Housing sections stacked along the shaft of a three-pole knife switch enclose its contacts and part its phases. This one stands between two poles, 32.5 mm to each side of its mid-plane; two are used in a row.

- Shaft: 46 mm, turning 45° each way. A 49 mm plate turns with it, 15.5 to 17 mm right of the mid-plane.
- Contacts: 5 mm copper, centred on each pole. Terminals 35 mm wide leave at the back at axis height and at the front 36 mm above and below.
- Blades: at each pole a pair 122 mm long and 24 mm wide, 29 mm at the shaft, turns with it. They stand upright at off and close over the contacts, 13 mm thick in all.
- Two M6 studs, 43 mm before and behind the axis, clamp the stack.
- The left neighbour brings its contacts in seats, with 15 mm stud tubes reaching 10 mm past them. The right neighbour offers a flat face and sockets.
- Chutes: tongues 68.2 mm long enter above and below; shoulders rest 60 mm from the axis, latches hook at 50 mm.
- 660 V, with arcs, dust and condensation.
- 40,000 a year.

With the mould parted at the wall between the poles, both chambers open outward and draw along the shaft without undercuts. That wall is 5 mm thick. The material is compression-moulded BMC, because polyamide would soften near the arcs and creep under the clamped copper.

The two faces differ so that a section mates with its own kind. The right face has contact seats 4.7 mm deep and 15 mm tubes round the studs; the left face is flat, with 15.2 mm sockets. The 5 mm contacts stand 0.3 mm out of their seats, so the studs press on copper and not on the housing's rim. Slanting ribs and corner lands support the contacts from behind.

The shaft runs in a bore of 46.4 mm at its narrowest. On the right this opens to a track of about 49.9 mm for the 49 mm plate.

Windows 69 mm long at the seams admit the chutes; with the draft, about 0.2 mm is left at each end of the tongue. Ledges at the windows' ends, 50 mm from the axis, give the latches their hold.

The model, in build123d:

```python
"""Middle section. The origin is on the shaft's axis at the mid-plane; z runs to the right along the shaft, x to the back and y up."""

from math import radians, tan
from build123d import *

PITCH = 65
DRAFT, ROUND_DRAFT = 0.5, 1
PLAY = 0.2  # the usual clearance of a moulded or punched fit
BODY_W, BODY_H, BODY_R, WALL = 113, 120, 8, 4.3
WINDOW_W, WINDOW_L = 47, 69
RECESS_W, RECESS_DEPTH = 62, 3.5
CHAMBER_MIDDLE = 30
BEARING_D, BEARING_FROM = 58, 14
TRACK_D, TRACK_TO = 50.2, 23.5  # a dry counterbore on the right of the bearing, in which the 49 mm plate's ends ride
RIB_FROM, RIB_TO = 20, 26  # where the faces of the slanting ribs meet
GUSSET = 11  # lands for the contacts in the chambers' corners
SEAM_GAP = 0.3  # a pole's three contacts stand this far out of their seats, so that the studs clamp each of them
CATCH_UP, CATCH_FROM, CATCH_W, GUIDE_W = 50, 12.5, 6, 3.5  # ledges for the chutes' latches and guides for their cheeks
STUD_Y = 43
STUD_HOLE = 6.6
BOSS_D, SPIGOT_D, SPIGOT_L = 22, 15, 10  # the spigots sleeve the studs across each seam
CONTACT_T = 5
TERMINAL_W = 35
TERMINAL_END = 104
ROWS = 72
ROW_IN, ROW_OUT = (ROWS - TERMINAL_W) / 2, (ROWS + TERMINAL_W) / 2
SHOULDER = BODY_W / 2 - WALL - PLAY
CROTCH = SPIGOT_D / 2 + PLAY
KNIFE_Y, KNIFE_RAKE, HEEL_UP = 26, 5, 30  # the contact's edge slopes, so that the blades leave its tip last
KNIFE_TIP, KNIFE_HEEL, FORK_HEEL = ((KNIFE_Y + (ROW_OUT - up) * tan(radians(KNIFE_RAKE)), up) for up in (ROW_OUT, HEEL_UP, CROTCH))
EAR_Y, EAR_UP = 46, 12
DIRECTION_OUTLINE = [(TERMINAL_END, ROW_IN, 1), (TERMINAL_END, ROW_OUT, 1), (*KNIFE_TIP, 2.5), (*KNIFE_HEEL, 2.5),
                     (EAR_Y, EAR_UP, 2.5), (SHOULDER, EAR_UP, 2), (SHOULDER, ROW_IN, 2)]
FORK_ARM = [(TERMINAL_END, TERMINAL_W / 2, 1), (SHOULDER + ROWS / 2, TERMINAL_W / 2, 5), (SHOULDER, ROW_OUT, 3),
            (*KNIFE_TIP, 2.5), (*FORK_HEEL, 2.5), (STUD_Y + CROTCH, CROTCH, 7.5)]
COMMON_OUTLINE = FORK_ARM + [(x, -y, r) for x, y, r in reversed(FORK_ARM)]
SHAFT_D = 46
CHUTE_W = 35
FIBRE_T = 1.5


def both_sides(half):
    """Completes an outline that is symmetric about x = 0."""
    return half + [(-x, y, r) for x, y, r in reversed(half) if x]


def rounded(corners):
    """A sketch from corners (x, y, radius)."""
    with BuildSketch() as sketch:
        Polygon(*[c[:2] for c in corners], align=None)
        for x, y, r in corners:
            if r:
                fillet(sketch.vertices().sort_by_distance((x, y, 0))[0], r)
    return sketch.sketch


def sink(sketch, z, depth, draft=DRAFT):
    """Cuts a drafted pocket from height z: downward, or upward if the depth is negative."""
    for face in sketch.faces():
        facing = face if face.normal_at().Z * depth < 0 else -face
        extrude(Pos(0, 0, z) * facing, abs(depth), taper=draft, mode=Mode.SUBTRACT)


def at_studs(d):
    with BuildSketch() as sketch:
        with GridLocations(2 * STUD_Y, 0, 2, 1):
            Circle(d / 2)
    return sketch.sketch


def half_pole(pole, chamber, seats, recess=False, bore_from=0):
    """Half a pole's housing along z, from the mould's parting to the seam. The half with seats holds the contacts."""
    land, floor = pole - CONTACT_T / 2, pole - chamber
    seam = land + CONTACT_T - SEAM_GAP if seats else land
    side, roof = SHOULDER + PLAY, ROW_OUT + PLAY
    with BuildSketch() as rooms:
        add(rounded(both_sides([(side - GUSSET, -roof, 3), (side, GUSSET - roof, 3), (side, roof - GUSSET, 3), (side - GUSSET, roof, 3)])))
        with PolarLocations(0, 2):
            Polygon((RIB_FROM, 0), (RIB_FROM + 40, -40), (RIB_TO + 40, -40), (RIB_TO, 0), (RIB_TO + 40, 40), (RIB_FROM + 40, 40), align=None, mode=Mode.SUBTRACT)
            Polygon((RIB_TO, 0), (RIB_TO + BOSS_D / 2, -BOSS_D / 2), (BODY_W, -BOSS_D / 2), (BODY_W, BOSS_D / 2), (RIB_TO + BOSS_D / 2, BOSS_D / 2), align=None, mode=Mode.SUBTRACT)
    with BuildSketch() as windows:
        with GridLocations(0, BODY_H, 1, 2):
            Rectangle(WINDOW_L, BODY_H - 2 * CATCH_UP + 4)
    with BuildSketch() as recesses:
        with GridLocations(0, BODY_H, 1, 2):
            Rectangle(WINDOW_L, 2 * RECESS_DEPTH)
    with BuildSketch() as bore:
        Circle(SHAFT_D / 2 + PLAY + (seam - bore_from) * tan(radians(ROUND_DRAFT)))
    with BuildSketch() as track:
        Circle(TRACK_D / 2)
    with BuildSketch() as contacts:
        add(rounded(FORK_ARM[:-1] + COMMON_OUTLINE[len(FORK_ARM) + 1:]))
        add(rounded(DIRECTION_OUTLINE), rotation=180)
        mirror(about=Plane.XZ)
        offset(amount=PLAY)
    with BuildPart() as half:
        with BuildSketch():
            RectangleRounded(BODY_W, BODY_H, BODY_R)
        extrude(amount=seam, taper=DRAFT)
        sink(rooms.sketch, seam, seam - floor)
        with BuildSketch(Plane.XY.offset(floor)):
            Circle(BEARING_D / 2)
        extrude(amount=chamber - BEARING_FROM, taper=ROUND_DRAFT)
        with BuildSketch(Plane.XY.offset(floor)):
            with GridLocations(WINDOW_L + CATCH_W / 2, CATCH_UP + ROW_OUT + 1, 2, 2):
                Rectangle(CATCH_W, ROW_OUT + 1 - CATCH_UP)
        extrude(amount=chamber - CATCH_FROM, taper=DRAFT)
        sink(windows.sketch, seam, seam - pole + min(WINDOW_W / 2, chamber))
        with BuildSketch(Plane.XY.offset(floor)):
            with GridLocations(WINDOW_L, CATCH_UP + ROW_OUT + 1, 2, 2):
                Rectangle(2 * GUIDE_W, ROW_OUT + 1 - CATCH_UP)
        extrude(amount=chamber - CHUTE_W / 2 - FIBRE_T - 2 * PLAY, taper=DRAFT)
        if recess:
            sink(recesses.sketch, seam, seam - pole + RECESS_W / 2)
        sink(bore.sketch, seam, seam - bore_from, ROUND_DRAFT)
        if seats:
            sink(track.sketch, seam, seam - pole + TRACK_TO)
            sink(contacts.sketch, seam, seam - land)
            extrude(Pos(0, 0, land) * at_studs(SPIGOT_D), CONTACT_T + SPIGOT_L, taper=DRAFT)
        else:
            sink(at_studs(SPIGOT_D + PLAY), seam, SPIGOT_L + 2 * PLAY)
        mouth = land + (CONTACT_T + SPIGOT_L if seats else -SPIGOT_L)
        sink(at_studs(STUD_HOLE + 2 * mouth * tan(radians(DRAFT))), mouth, mouth)
    return half.part


with BuildPart() as section:
    add(half_pole(PITCH / 2, CHAMBER_MIDDLE, seats=True, recess=True))
    add(half_pole(PITCH / 2, CHAMBER_MIDDLE, seats=False, recess=True), rotation=(180, 0, 0))

result = section.part
```
